A drone's two tail panels pull off by hand. Inside each panel's root, one part must hold everything that crosses the joint.

- Datum: x aft from the panel's reference line, y outboard from the aircraft's axis, z = 0 in the chord plane. The symmetrical section is 21 mm thick inside the skins.
- Space: root face at y 44, control flap's bay at y 67.2.
- Carbon spar 8 mm at x 86. Locating pin 5 mm, at x 140 on the right panel and x 147 on the left, so that they cannot be swapped.
- Contact block 14 x 6 mm, 5 deep, at x 113, wired from behind.
- Latch on the lower skin at x 79; its 2.2 mm tapping screw is 15 mm from the root face.
- Flap pivot at x 160: a 4 mm shoulder seats at y 64 on a metal block 14 x 8 x 6.
- Air load 18 N, twist about the spar up to 1 N m.
- 240 a year, half for each side.

The section is symmetrical, so one block can serve both sides if it is turned over. I therefore give it both pin holes, at x 140 and 147, and latch screw holes in both faces; each panel uses its own. One part number covers all 240.

It fills the root from y 44 to 67.2, 0.1 mm inside the skins for glue. A 3 mm wall closes the root face, and three pockets behind it, open outboard, take out weight and leave room for the wires.

The spar's bore is 8.2 mm and runs through the full 23 mm. The pin, 54 mm or more behind it, holds the twist: 1 N m gives under 20 N. An upright window takes the pivot's metal block, and a 4.2 mm bore leads the shoulder to its seat.

Crossing holes and pockets suit PA12 printed from powder. It stays unpainted, since it is bonded and hidden.

CAD program (build123d, mm):

```python
"""Tail root."""

import math
from collections import namedtuple
from build123d import *

BOND = 0.1  # glue line
Panel = namedtuple("Panel", "span lead trail thick above spar flap hinge servo", defaults=(None,) * 3)
SKIN = 0.8
TAIL = Panel((44, 447), (3, 78), (227, 224), (21, 13), 0.5, (86, 0), (68, 441), (160, 160), (120, 242))
FLAP_END_GAP = 0.8
PIVOT_D = 4
PIVOT_SEAT = 4
HINGE_BLOCK = (14, 8, 6)
TAIL_SPAR = (8, 6, 10, 304)
TAIL_PIN = (5, 26, 66)
TAIL_PIN_X = (147, 140)
ROOT_BLOCK_END = TAIL.flap[0] - FLAP_END_GAP
ROOT_WALL = 3
TAIL_LATCH_X = 79
LATCH_SCREWS = (-4.4, 15)
CONTACT_X = 113
CONTACT = (14, 5, 6)
CUT = Mode.SUBTRACT


def block(x0, x1, y0, y1, z0, z1, mode=Mode.ADD):
    add(Solid.make_box(x1 - x0, y1 - y0, z1 - z0, Plane((x0, y0, z0))), mode=mode)


def round_bar(start, end, d, mode=Mode.ADD, frame=Location()):
    way = Vector(end) - Vector(start)
    add(frame * Solid.make_cylinder(d / 2, way.length, Plane(start, z_dir=way)), mode=mode)


def pad(size, corner, z0, z1, at=(0, 0), mode=Mode.ADD, frame=Location()):
    """A rectangle with round corners, from z0 to z1."""
    with BuildSketch(Plane(frame * Pos(*at, z0))) as outline:
        RectangleRounded(*size[:2], corner)
    extrude(outline.sketch, z1 - z0, mode=mode)


def between(values, ends, at):
    return values[0] + (values[1] - values[0]) * (at - ends[0]) / (ends[1] - ends[0])


def panel_row(panel, y):
    return (y, *(between(pair, panel.span, y) for pair in (panel.lead, panel.trail, panel.thick)), 0, 0)


def foil_point(row, above, side, u, out):
    """A point of a four-digit aerofoil at the share u of its chord, on the upper (side 1) or lower face, moved outward by out."""
    y, lead, trail, thick, lift, rise = row
    high = thick * (above if side > 0 else 1 - above)

    def face(s):
        shape = 2.969 * s - 1.26 * s ** 2 - 3.516 * s ** 4 + 2.843 * s ** 6 - 1.036 * s ** 8
        return Vector(lead + s * s * (trail - lead), y, lift + rise * s * s + side * (high * shape + BOND * s * s))

    s = math.sqrt(u)
    if out < -BOND:  # a room inside keeps a round nose
        return face(s) + Vector(-1.8 * (1 - s) ** 4, 0, side * math.tanh(5 * s)) * out
    along = (face(s + 1e-5) - face(s - 1e-5)).normalized()
    return face(s) + Vector(-along.Z, 0, along.X) * side * out


def foil_edge(row, above, side, out, start=0, end=1, gap=0):
    a, b = math.sqrt(start), math.sqrt(end)
    points = [foil_point(row, above, side, (a + (b - a) * k / 16) ** 2, out) for k in range(17)]
    points[0] += Vector(0, 0, side * gap)
    return Edge.make_spline(points, parameters=list(range(17)))


def foil_end(row, above, out, least):
    """The share of the chord at which the section has thinned to least."""
    depth = lambda u: (foil_point(row, above, 1, u, out) - foil_point(row, above, -1, u, out)).Z
    return next(u for u in (1 - k / 400 for k in range(300)) if depth(u) >= least)


def foil(row, above, out, least=0):
    upper, lower = (foil_edge(row, above, side, out, end=foil_end(row, above, out, least)) for side in (1, -1))
    return Wire([upper, Edge.make_line(upper @ 1, lower @ 1), lower])


def panel_body(panel, y0, y1, out, least=0):
    return Solid.make_loft([foil(panel_row(panel, y), panel.above, out, least) for y in (y0, y1)], ruled=True)


def chord_share(panel, x, y):
    return between((0, 1), panel_row(panel, y)[1:3], x)


def skin_point(panel, x, y, side, out=SKIN):
    return foil_point(panel_row(panel, y), panel.above, side, chord_share(panel, x, y), out)


def on_skin(panel, x, y, side, out):
    """A frame that touches the upper (side 1) or lower face, so far outside the skin's inner face, with z upward."""
    at = lambda dx, dy: skin_point(panel, x + dx, y + dy, side, out)
    along = at(1, 0) - at(-1, 0)
    return Plane(at(0, 0), along, along.cross(at(0, 1) - at(0, -1))).location


def under(panel, x, y, off=BOND):
    """A frame that touches the lower skin, with z into the panel."""
    return on_skin(panel, x, y, -1, SKIN + off)


def latch_frame(panel, x):
    """On the lower skin at the root's joint, with z out of the skin."""
    return under(panel, x, panel.span[0], 2 * BOND) * Rot(0, 180, 0)


panel = TAIL
pins = TAIL_PIN_X
latch_x = TAIL_LATCH_X
pockets = [(49, 48, 13), (CONTACT_X, 42, 14), (180, 20, 5)]

y0, y1 = panel.span[0], ROOT_BLOCK_END
with BuildPart() as root:
    add(panel_body(panel, y0, y1, -BOND, 1.2))
    with BuildSketch(Plane.XZ.offset(-y0 - ROOT_WALL)):
        for x, long, high in pockets:
            with Locations((x, 0)):
                SlotOverall(long, high)
    extrude(amount=y0 - y1, mode=CUT)
    for x, d in ((panel.spar[0], TAIL_SPAR[0]), *((x, TAIL_PIN[0]) for x in pins)):
        round_bar((x, y0, 0), (x, y1, 0), d + 2 * BOND, CUT)
    pilot = latch_frame(panel, latch_x) * Solid.make_cylinder(0.85, 6.5, Plane((0, LATCH_SCREWS[1], -6.5)))
    add([pilot, pilot.mirror(Plane.XY)], mode=CUT)
    if panel.flap:
        seat = panel.flap[0] - PIVOT_SEAT
        round_bar((panel.hinge[0], seat, 0), (panel.hinge[0], y1, 0), PIVOT_D + 2 * BOND, CUT)
        pad([size + 2 * BOND for size in HINGE_BLOCK], 0.5, -15, 15, (panel.hinge[0], seat - HINGE_BLOCK[1] / 2), CUT)
        block(CONTACT_X - CONTACT[0] / 2 - BOND, CONTACT_X + CONTACT[0] / 2 + BOND, y0, y1, -CONTACT[2] / 2 - BOND, CONTACT[2] / 2 + BOND, CUT)

result = root.part
```
